Design an axle for the release catch of an outdoor drop-out fuse. The catch sits in a 19 mm slot in the middle of a cast toggle and must turn freely through 75° when the fuse link melts, perhaps after years of standing still.

The axle runs through the toggle from end to end: a 6.1 mm bore, 89 mm long over its two outer faces. The catch's ears have 6.3 mm holes and measure 18 mm over their outsides. The bore's ends are also the fuse's trunnions, 12.5 mm across their flats. They enter 13.5 mm slots from up to 5 mm to one side, so anything beyond the end faces must pass too.

The catch loads the axle with no more than 2 × 44 + 70 = 158 N, from the link's tail and the catch's tooth. It sees rain and dust at -30 to +70 °C. Plan for 3,000 a year.

Corrosion, not load, is what could stop this pivot. Shear at each ear is only 79 / 28 = 2.8 MPa, so plain stainless 304 is strong enough, and it won't rust fast in the bore.

The pin is turned to 6 mm, which leaves 0.1 mm of play in the toggle and 0.3 mm in the catch.

A clip at each end holds it. Riveted ends could squeeze the joint, while clips leave 0.2 mm of float at each face. The grooves are 4 mm in diameter and 0.75 mm wide, for standard 0.7 mm clips. These are 9 mm across, so they pass the 13.5 mm slots with the trunnions.

Beyond each groove 1.5 mm of full diameter backs the clip. That makes the length 89 + 2 × (0.2 + 0.75 + 1.5) = 93.9 mm. Both ends have a 0.3 mm chamfer to start them in the bore.

The model, in FreeCAD:

```python
"""Flipper pin."""

import FreeCAD as App
import Part
from FreeCAD import Vector

PIN_CLIP = (4, 9, 0.7)
CLIP_PLAY, PIN_FLOAT, PIN_END = 0.05, 0.2, 1.5
PIN_D = 6
TRUNNION_PLAY = 0.5
BRACKET_W = 88
TRUNNION_L = BRACKET_W + 2 * TRUNNION_PLAY


def clip_groove(d, clip):
    """What is turned off a shaft of diameter d for a clip that stands on z = 0."""
    return make_washer(clip[0], d, clip[2] + CLIP_PLAY)


def make_washer(bore, outside, t):
    return Part.makeCylinder(outside / 2, t).cut(Part.makeCylinder(bore / 2, t))


grip = TRUNNION_L

length = grip + 2 * (PIN_FLOAT + PIN_CLIP[2] + CLIP_PLAY + PIN_END)
pin = Part.makeCylinder(PIN_D / 2, length, Vector(0, 0, -length / 2))
pin = pin.makeChamfer(0.3, [e for e in pin.Edges if isinstance(e.Curve, Part.Circle)])

groove = clip_groove(PIN_D, PIN_CLIP).translated(Vector(0, 0, grip / 2 + PIN_FLOAT))
for turn in (0, 180):
    pin = pin.cut(groove.rotated(Vector(0, 0, 0), Vector(1, 0, 0), turn))

result = pin
Part.show(result)
```
